- Bridges the open slot between two carriages of a linear axis and ties them together until a table plate is bolted on.
- Datum: midway between the carriages, height from the lugs it rests on.
- The carriages' pads face each other 136 mm apart, 12 wide, with tops at height 5. A table plate lies on them.
- Each carriage offers a lug with an M4 thread, 7.5 deep. The threads are 121 mm apart; the table plate's pins finally set that distance.
- The frame's slot is 15 wide.
- Load: towing one free carriage, allow 100 N on each filler.
- In plain view beside an anodised cover.
- 3,000 a year.

This is a flat bar with two holes, so it is sawn from 6063-T6 bar stock, drilled, tumbled and anodised to match the cover.

At 135 mm it leaves 0.5 mm to each pad, so the pads never clamp it endwise. It is 12 wide like them, with 1.5 mm to the slot on each side. At 4.5 thick it stays 0.5 mm below the table plate, which therefore rests on the pads alone.

The holes are 4.5 mm for M4 screws. That play takes up a small difference between the threads' distance and the one that the table's pins set. The tow goes by friction: about 3.4 kN of preload × 0.15 gives 500 N, against 100.

Counterbores 8.5 wide and 2.2 deep sink the button heads and leave 2.3 mm under them. The long edges are rounded by 0.4 mm.

CAD program (CadQuery, mm):

```python
"""Filler. Shuts the slot between two pads and ties the carriages; X along the travel, Z up."""

import cadquery as cq

CARRIAGE_PITCH = 185
ROLLER_D = 50
STRIP_Y = ROLLER_D / 2
CARRIAGE_L = 49
PAD_W = 12
LUG_SCREW = 7.5
CLAMP_TOP = 29.5
JOINT_GAP = 0.5
BUTTON_BORE_D, BUTTON_BORE_DEPTH = 8.5, 2.2
CLEARANCE = {3: 3.4, 4: 4.5, 5: 5.5, 6: 6.6}
EDGE = 0.4
FILLER_L, FILLER_T = CARRIAGE_PITCH - CARRIAGE_L - 2 * JOINT_GAP, CLAMP_TOP - STRIP_Y
FILLER_SCREW_PITCH = CARRIAGE_PITCH - CARRIAGE_L - 2 * LUG_SCREW

filler = (
    cq.Workplane("XY")
    .box(FILLER_L, PAD_W, FILLER_T, centered=(True, True, False))
    .edges("|X")
    .fillet(EDGE)
    .faces(">Z")
    .workplane()
    .rarray(FILLER_SCREW_PITCH, 1, 2, 1)
    .cboreHole(CLEARANCE[4], BUTTON_BORE_D, BUTTON_BORE_DEPTH)
)

result = filler
```
